This plate is the face of a cutting machine's operator panel. It lies behind a 340 x 500 mm frame and carries the controller. Coordinates are from its centre, in mm.

- Display 136 x 46 at (0, 153).
- Ten keys 19 x 14 at height 111, pitch 23, centred.
- Sixteen keys 16 x 16, pitch 19, about (-73, 42); nine more, pitch 27, about (78, 42).
- Dial 28 at (4, 42).
- Eighteen toggles with 9 mm bushes: six columns at pitch 31, three rows at pitch 44, about (34, -119).
- 22 mm stop button at (-88, -152), selector at (-88, -84).
- Controller's M4 threads at (±122, -25) and (±122, 192).
- Frame's M4 screws at (±64, ±228), (±152, 0) and (±152, ±138).
- Keys stand 4 mm above the controller's face, which touches the plate's back.
- Gloved hands, metal dust. 30 a year.

The keys limit the thickness. They rise 4 mm, so a 2 mm plate leaves them 2 mm proud, enough for a gloved finger. Sheet of 3 mm would leave only 1 mm.

The outline is 338 x 498 mm, 1 mm inside the frame on every side, so its edge never shows. Ten screws hold it with the frame and four hold the controller, all through 4.5 mm holes.

Keys and display have 0.3 mm clearance all round: they move freely. The gaps don't keep the dust out, though: metal dust from cutting and grinding is mostly finer than 0.1 mm. The controller's own face must therefore be sealed under its keys, dial and toggles, and round its display. In the closest block the clearance leaves bars 2.4 mm wide between keys, still wider than the sheet is thick. Toggles get 9.5 mm holes, the dial 29 mm, and the two panel devices 22.5 mm.

With about seventy openings, laser cutting does it all in one pass, and a changed controller needs only a new cutting file. The sheet is DC01, flat and without bends, powder-coated in a light colour.

The model, in CadQuery:

```python
"""Panel plate."""

import cadquery as cq

CLEAR = {3: 3.4, 4: 4.5, 5: 5.5, 6: 6.6, 8: 9, 10: 11, 12: 13.5}  # ISO 273 medium
THIN = 2


def grid(first, second):
    return [(a, b) for a in first for b in second]


def row(count, pitch, middle=0):
    return [middle + pitch * (k - (count - 1) / 2) for k in range(count)]


FRAME_W = 340
FRAME_H = 500
FRAME_SCREWS = grid((-64, 64), (-228, 228)) + grid((-152, 152), (-138, 0, 138))
DISPLAY, DIAL, STOP_BUTTON, SELECTOR = (0, 153, 136, 46), (4, 42), (-88, -152), (-88, -84)
KEYS = [(*at, 19, 14) for at in grid(row(10, 23), [111])] + [(*at, 16, 16) for at in grid(row(4, 19, -73), row(4, 19, 42)) + grid(row(3, 27, 78), row(3, 27, 42))]
TOGGLES, CNC_SCREWS = grid(row(6, 31, 34), row(3, 44, -119)), grid((-122, 122), (-25, 192))
DEVICE_HOLE = 22.5

windows = cq.Workplane("XY")
for u, v, width, height in KEYS + [DISPLAY]:
    windows = windows.moveTo(u, v).rect(width + 0.6, height + 0.6)
windows = windows.extrude(THIN)

result = (
    cq.Workplane("XY")
    .box(FRAME_W - 2, FRAME_H - 2, THIN, centered=(True, True, False))
    .edges("|Z")
    .fillet(3)
    .cut(windows)
    .faces(">Z")
    .workplane(origin=(0, 0, 0))
    .pushPoints(FRAME_SCREWS + CNC_SCREWS)
    .hole(CLEAR[4])
    .pushPoints(TOGGLES)
    .hole(9.5)
    .pushPoints([DIAL])
    .hole(29)
    .pushPoints([STOP_BUTTON, SELECTOR])
    .hole(DEVICE_HOLE)
)
```
